Job: close the back of a 28 mm square stepper motor and hold the rotor's rear bearing true to the stator. Datum: the stator's rear face, on the axis.

- Stator: corners rounded to 36.97 mm diameter.
- Rotor's core, 16 mm across, to 0.25 mm.
- Winding, 25.2 mm across and 17.8 inside, to 3 mm; then a ring-shaped board, 25 mm outside and 17.2 inside, to 3.8 mm.
- The board's tab, 14.3 mm wide, leaves through the left side inside a plastic cover 16 mm wide. The cover's lugs, 18.4 mm across and 1.2 thick, lie 12.2 mm left of the axis and reach to 5.2 mm.
- Bearing: 13 mm outside, from 1.3 to 5.3 mm. It must float lengthwise. A wave spring, 12.6 mm across, pushes it with 4 to 8 N and fills the space to 7.3 mm.
- Four M2.5 tie screws on a 23 mm square, heads 4.5 mm across and 1.7 high, seated at 6 mm and not standing out.

1,500 caps a year.

Rotor and stator run 0.07 mm apart, so the bearing's seat and the stator's register must agree. I mill the cap from 6061 and cut both in one set-up. Four corner fingers, 2 mm long and bored to 37 mm, centre it on the stator.

The bearing sits in a boss 16.4 mm across, which stands up through the board's 17.2 mm hole and supports the bearing over nearly its full width. The 13 mm bore goes on to 7.3 mm for the spring and leaves a 1.2 mm floor.

The winding's room is 25.6 mm across and 5.2 deep. On the left a 16.3 mm window opens from it for the board's tab, with a cross groove that holds the cover's lugs once the stator closes it. Notches 2.5 mm deep at the corners sink the tie screws' heads below the 8.5 mm end face.

The part in CadQuery (millimetres):

```python
"""Rear cap."""

import cadquery as cq

CLEAR = {2: 2.2, 2.5: 2.7, 3: 3.4}
LEAD_IN = 0.3
FRAME = 28
MOUNT_PITCH, MOUNT_M = 23, 2.5
FLANGE_T = 1.5
HOUSING_L = 13
BRACKET_L, BODY_CORNER = 18.5, 0.3
REGISTER_D, FINGER_L = 37, 2  # four fingers centre each end of the stator by its corners
COIL_ROOM_D = 25.6
CAP_L, NOTCH_DEEP, NOTCH_R = 8.5, 2.5, 2.7
CAP_ROOM_L, BOSS_D, BOSS_TOP = 5.2, 16.4, 1.3
SHEET_T, STATOR_SHEETS = 0.5, 33
REAR = (7, 13, 4, 8.6, 11.4)  # MR137ZZ: bore, outside, width, and the rings' facing diameters
REAR_Y = 50.8
WAVE_H = 2
COVER_W = 16
COVER_PLAY = 0.15
LUG_X, LUG_W, LUG_SPAN = -12.2, 1.2, 18.4
HOUSING_Y = FLANGE_T
BRACKET_Y = HOUSING_Y + HOUSING_L
STATOR_Y = BRACKET_Y + BRACKET_L
STACK_L = STATOR_SHEETS * SHEET_T
CAP_Y = STATOR_Y + STACK_L
SLEEVE_END_Y = REAR_Y + REAR[2]
CAP_BORE_L = SLEEVE_END_Y + WAVE_H - CAP_Y
WINDOW_W = COVER_W + 2 * COVER_PLAY


def boss(d, z0, z1):
    """A round step from z0 to z1."""
    return cq.Workplane("XY", origin=(0, 0, z0)).circle(d / 2).extrude(z1 - z0)


def lead_in(d, z):
    """The cone that chamfers the mouth of a bore that opens downward at z."""
    return cq.Solid.makeCone(d / 2 + LEAD_IN, d / 2, LEAD_IN, pnt=cq.Vector(0, 0, z))


def frame_outline(corner):
    """The motor's square with its corners cut."""
    a, b = FRAME / 2, FRAME / 2 - corner
    return [(a, -b), (a, b), (b, a), (-b, a), (-a, b), (-a, -b), (-b, -a), (b, -a)]


# the window for the board's tab, with two grooves for the cover's lugs
window = cq.Workplane("XY", origin=(-FRAME / 2, 0, 0)).box(
    FRAME / 2, WINDOW_W, CAP_ROOM_L, centered=(False, True, False)
)
grooves = (
    cq.Workplane("XY", origin=(LUG_X, 0, 0))
    .slot2D(LUG_SPAN + 2 * COVER_PLAY, LUG_W + 2 * COVER_PLAY, 90)
    .extrude(CAP_ROOM_L)
)

# corner notches for the tie screws' heads
notch_w = FRAME - MOUNT_PITCH + 2 * NOTCH_R
notches = (
    cq.Workplane("XY", origin=(0, 0, CAP_L - NOTCH_DEEP))
    .rarray(FRAME, FRAME, 2, 2)
    .rect(notch_w, notch_w)
    .extrude(NOTCH_DEEP)
    .edges("|Z")
    .fillet(NOTCH_R)
)

cap = (
    cq.Workplane("XY", origin=(0, 0, -FINGER_L))
    .polyline(frame_outline(BODY_CORNER))
    .close()
    .extrude(FINGER_L + CAP_L)
    .cut(boss(REGISTER_D, -FINGER_L, 0))
    .cut(lead_in(REGISTER_D, -FINGER_L))
    .cut(boss(COIL_ROOM_D, 0, CAP_ROOM_L))
    .cut(window)
    .cut(grooves)
    .union(boss(BOSS_D, BOSS_TOP, CAP_ROOM_L))
    .cut(boss(REAR[1], 0, CAP_BORE_L))
    .cut(lead_in(REAR[1], BOSS_TOP))
    .cut(notches)
    .copyWorkplane(cq.Workplane("XY", origin=(0, 0, CAP_L)))
    .rarray(MOUNT_PITCH, MOUNT_PITCH, 2, 2)
    .hole(CLEAR[MOUNT_M])
)

result = cap
```
